This is the central body of a small four-wheeled rover. It joins the front and rear axle carriers and covers a 132 × 64 mm circuit board that is fitted from below. Datum: middle of the top face; x forward, y left, depth downward.

- Axle carriers bear on planes x = ±38.5. Each has a hollow 21.94 mm spigot at y 0, depth 39.5; a 3 mm dowel at depth 18.5 (y −10 front, +10 rear); and M4 screws at y 0, depths 22 and 57.
- Side supports bear on y = ±84, with M4 screws at x ±14, depth 32.5.
- A battery deck lies on top, with M4 screws at x 0, y ±34 and ±70.
- Oval grommets for 36 × 16 mm holes, long side across: top centre, and both ends at y −58, depth 14.5.
- A bottom plate lies at depth 64.5, screwed to the undersides of both axle carriers, which it ties together.
- All screws are driven from outside.
- Load: 120 N upward at each axle, 29 mm beyond the end planes.
- Dry, dusty floors; 20 a year.

The mating planes describe a box of 77 × 168 mm, open below for the board. I fold it from one laser-cut blank of 1.5 mm 5052, which takes an inside bend radius of 1.5 mm. It is 64 mm deep, so its edge stays 0.5 mm off the bottom plate and the plate can seat on the axle carriers. The end walls hang from their top bends alone; the plate keeps the axle load from bending them outward. The corners close to 0.5 mm, with reliefs where the bends meet.

The axle load makes 120 × 29 = 3.5 N m, which pulls one of two screws 35 mm apart with about 100 N. The sheet would hold only two threads of an M4, too few to tighten firmly, so all M4 points are 5.4 mm holes for clinch nuts. Those also let every screw go in from outside.

Folding errors would tilt the axles. The spigot and dowel holes are therefore cut undersize and reamed in one jig after folding, to 22 and 3.02 mm. Black anodising follows, with these seats masked.

The model, in CadQuery:

```python
"""Chassis tub. Drawn top down, as it is folded, so Z is the depth and Y points right; on the rover it is open below. reaming: what the laser leaves in the axles' seats."""

import cadquery as cq

SHEET = 1.5
CORNER_GAP = 0.5
CLINCH = {3: (4.2, 6.3, 1.5), 4: (5.4, 7.9, 2), 5: (6.4, 8.7, 2)}  # shank, body, height
GROMMET_LARGE = (16, 12, 20)
OVAL_L = 20  # the large grommet is oval: its bore of 12 x 32 passes every plug of the harness
WHEELBASE = 135
TYRE_D = 110
AXLE_Z = TYRE_D / 2
BLOCK_R = 25
BLOCK_BACK = 29
BLOCK_BOLT_Z = 17.5
SPIGOT_D = 22
DOWEL_AT = (21, 10)
DOWEL_HOLE_D = 3.02
TUB_L, TUB_W, TUB_H = WHEELBASE - 2 * BLOCK_BACK, 168, 64
BELLY_GAP = 0.5
LEAD_PORT_Y, LEAD_PORT_Z = -58, 80
DIVIDER_Y = 52
DIVIDER_SCREW_Y = 18
BELLY_Z = AXLE_Z - BLOCK_R - SHEET
DECK_Z = BELLY_Z + SHEET + BELLY_GAP + TUB_H
THUMB_X = 14
CRADLE_SCREW_Z = 62
BOTH = (-1, 1)

DECK_SCREWS = [(0, b * DIVIDER_Y + c * DIVIDER_SCREW_Y) for b in BOTH for c in BOTH]


def bent(plane, across, height, t):
    """The section of a floor with two flanges, bent to a radius of t inside and 2 t outside."""
    side = across / 2
    return (
        cq.Workplane(plane)
        .moveTo(-side, height)
        .lineTo(-side, 2 * t)
        .tangentArcPoint((-side + 2 * t, 0), relative=False)
        .lineTo(side - 2 * t, 0)
        .tangentArcPoint((side, 2 * t), relative=False)
        .lineTo(side, height)
        .lineTo(side - t, height)
        .lineTo(side - t, 2 * t)
        .tangentArcPoint((side - 2 * t, t), relative=False)
        .lineTo(-side + 2 * t, t)
        .tangentArcPoint((-side + t, 2 * t), relative=False)
        .lineTo(-side + t, height)
        .close()
    )


def folded_box(length, width, height, t):
    """A floor with four flanges, closed corners and corner reliefs."""
    relief = 2.5 * t
    flanges = cq.Workplane("XY", origin=(0, 0, 2 * t))
    ends = flanges.pushPoints([(a * (length - t) / 2, 0) for a in BOTH]).box(
        t, width - 2 * (t + CORNER_GAP), height - 2 * t, centered=(True, True, False), combine=False
    )
    sides = flanges.pushPoints([(0, b * (width - t) / 2) for b in BOTH]).box(
        length, t, height - 2 * t, centered=(True, True, False), combine=False
    )
    return (
        bent("XZ", length, height, t)
        .extrude(width / 2 - relief, both=True)
        .union(bent("YZ", width, height, t).extrude(length / 2 - relief, both=True))
        .union(ends)
        .union(sides)
    )


reaming = 0

axle = DECK_Z - AXLE_Z
oval = (OVAL_L + GROMMET_LARGE[0], GROMMET_LARGE[0])

end_holes = (
    cq.Workplane("YZ")
    .pushPoints([(0, axle)])
    .circle((SPIGOT_D - reaming) / 2)
    .pushPoints([(0, axle + b * BLOCK_BOLT_Z) for b in BOTH])
    .circle(CLINCH[4][0] / 2)
    .pushPoints([(-LEAD_PORT_Y, DECK_Z - LEAD_PORT_Z)])
    .slot2D(*oval)
    .extrude(TUB_L, both=True)
)
side_holes = (
    cq.Workplane("XZ")
    .pushPoints([(a * THUMB_X, DECK_Z - CRADLE_SCREW_Z) for a in BOTH])
    .circle(CLINCH[4][0] / 2)
    .extrude(TUB_W, both=True)
)
floor_holes = (
    cq.Workplane("XY")
    .pushPoints(DECK_SCREWS)
    .circle(CLINCH[4][0] / 2)
    .pushPoints([(0, 0)])
    .slot2D(*oval, angle=90)
    .extrude(SHEET, both=True)
)

tub = folded_box(TUB_L, TUB_W, TUB_H, SHEET).cut(end_holes).cut(side_holes).cut(floor_holes)
for a in BOTH:
    dowel_hole = (
        cq.Workplane("YZ")
        .pushPoints([(a * DOWEL_AT[1], axle - DOWEL_AT[0])])
        .circle((DOWEL_HOLE_D - reaming) / 2)
        .extrude(a * TUB_L)
    )
    tub = tub.cut(dowel_hole)

result = tub
```
